A sliding collar on a stool's column carries three braces and is locked by hand. This piece closes one third of the collar and holds the lock.

- Origin: column axis, at the level of the brace pivots.
- It is fixed to a sleeve of 29.5 mm outside diameter, whose ends flare outward from 11 mm above and below the pivots.
- Braces 2.5 mm thick run in 2.9 mm slots centred 60° to either side, on 5 mm rivets at 33 mm radius. The collar's other pieces form the far sides of the slots.
- Midway between them an M6 × 20 wing screw points at the axis and presses on the 25 mm column. Its thread is a square nut, 10 × 10 × 5 mm.
- Tightened to 3 N·m, the screw pushes back with about 2.5 kN. Each brace pulls up to 630 N.
- 50,000 a year, bright, for damp rooms.

The nut needs a flat face and space behind it, so the middle of this piece is a square housing. Its front wall lies 21 mm from the axis on the inside. The 5 mm nut sits behind that wall, 1.25 mm clear of the sleeve, and the screw's reaction pulls it against the wall instead of off its weld.

I stamp and bend it from 2 mm S355, 22 mm high to fit between the flares. The two root bends touch the sleeve and are welded there. From them the ears run out to 5.3 mm rivet holes and round ends of 8.5 mm radius. A 6.6 mm hole clears the screw.

The front wall is the critical spot. At 3 N·m I estimate 290 to 355 MPa in the welded collar, which leaves no reserve at the top of that range. The stronger steel is therefore needed, and a sample must be torqued before release. Chrome goes on after welding.

The part in CadQuery (millimetres):

```python
"""Lock segment."""

from math import asin, atan2, cos, degrees, hypot, radians, sin
import cadquery as cq

SIDE_PLAY = 0.4
TUBE_D = 25
LEG_ANGLES = (-90, 30, 150)
PIVOT_R = 33  # from the column's axis
BRACE_T = 2.5
COLLAR_T = 2
LOWER_H = 22
EAR_R = 8.5
COLLAR_BEND_R = 2
EAR_ANGLE = 180 / len(LEG_ANGLES)  # from the middle of a segment
LOWER_FORK = BRACE_T + SIDE_PLAY
EAR_HOLE = 5.3  # for the rivet, with room for the welding jig's error
SLEEVE_BORE = TUBE_D + 0.5
SLEEVE_D = SLEEVE_BORE + 2 * COLLAR_T  # the collar's three segments are welded round it
HOUSING_R = 21  # inside the lock segment, to the face that bears the nut
SCREW_HOLE = 6.6


def polar(r, angle, z=0):
    return (r * cos(radians(angle)), r * sin(radians(angle)), z)


def lock_path():
    """A box whose two roots lie against the sleeve."""
    outer = COLLAR_BEND_R + COLLAR_T
    reach = SLEEVE_D / 2 + outer
    leave = asin((LOWER_FORK / 2 + outer) / reach)
    x, y, _ = polar(reach, EAR_ANGLE - degrees(leave))  # centre of a root's bend
    ear, wall = PIVOT_R + EAR_R - reach * cos(leave), HOUSING_R - COLLAR_BEND_R - x
    root, square = (EAR_ANGLE - 180, COLLAR_BEND_R), (90, COLLAR_BEND_R)
    return [ear, root, wall, square, 2 * (y - outer - COLLAR_BEND_R), square, wall, root, ear]


LOCK_PATH = lock_path()


def strip_section(start, heading, path, thick):
    # each step is a turn and a chord; a bend takes two steps
    steps = [(0, path[0])]
    for (angle, radius), length in zip(path[1::2], path[2::2]):
        half = (angle / 2, 2 * (radius + thick / 2) * sin(radians(abs(angle) / 4)))
        steps += [half, half, (0, length)]

    x, y = start
    dx, dy, _ = polar(thick / 2, heading + 90)
    left, right = [(x + dx, y + dy)], [(x - dx, y - dy)]
    for turn, length in steps:
        dx, dy, _ = polar(length, heading + turn / 2)
        x, y, heading = x + dx, y + dy, heading + turn
        dx, dy, _ = polar(thick / 2, heading + 90)
        left.append((x + dx, y + dy))
        right.append((x - dx, y - dy))

    section = cq.Workplane("XY").moveTo(*right[0])
    for side in (left, right[::-1]):
        section = section.lineTo(*side[0]).lineTo(*side[1])
        for middle, end, flat in zip(side[2::3], side[3::3], side[4::3]):
            section = section.threePointArc(middle, end).lineTo(*flat)
    return section.close()


def ear_flank(path, height):
    """Where an ear's straight flank leaves its root and touches its round tip, from the pivot."""
    root = (EAR_R - path[0], height / 2)
    touch = asin(EAR_R / hypot(*root)) + atan2(root[1], root[0]) - radians(90)
    return root, polar(EAR_R, degrees(touch))[:2]


def segment(path, fork, height):
    """A third of a collar, its middle on +x; its ears form forks with those of its neighbours."""
    (x0, y0), (x1, y1) = ear_flank(path, height)
    spare = 1  # beyond the ears' round tips, trimmed off with their flanks
    blank = [path[0] + spare, *path[1:-1], path[-1] + spare]
    tip = (
        cq.Location((0, 0, 0), (0, 0, 1), -EAR_ANGLE)
        * cq.Location((PIVOT_R + EAR_R + spare, (fork + COLLAR_T) / 2, 0))
    ).toTuple()[0][:2]
    part = strip_section(tip, 180 - EAR_ANGLE, blank, COLLAR_T).extrude(height / 2, both=True)
    for angle in (-EAR_ANGLE, EAR_ANGLE):
        plane = cq.Plane(origin=polar(PIVOT_R, angle), xDir=polar(1, angle), normal=polar(1, angle - 90))
        waste = (
            cq.Workplane(plane)
            .polyline([(x1, -y1), (x0, -y0), (x0, -height), (height, -height), (height, height), (x0, height), (x0, y0), (x1, y1)])
            .threePointArc((EAR_R, 0), (x1, -y1))
            .close()
            .extrude(fork + COLLAR_T, both=True)
        )
        rivet = cq.Workplane(plane).circle(EAR_HOLE / 2).extrude(fork + COLLAR_T, both=True)
        part = part.cut(waste).cut(rivet)
    return part


screw = cq.Workplane("YZ", origin=(HOUSING_R, 0, 0)).circle(SCREW_HOLE / 2).extrude(COLLAR_T)
lock = segment(LOCK_PATH, LOWER_FORK, LOWER_H).cut(screw)

result = lock
```
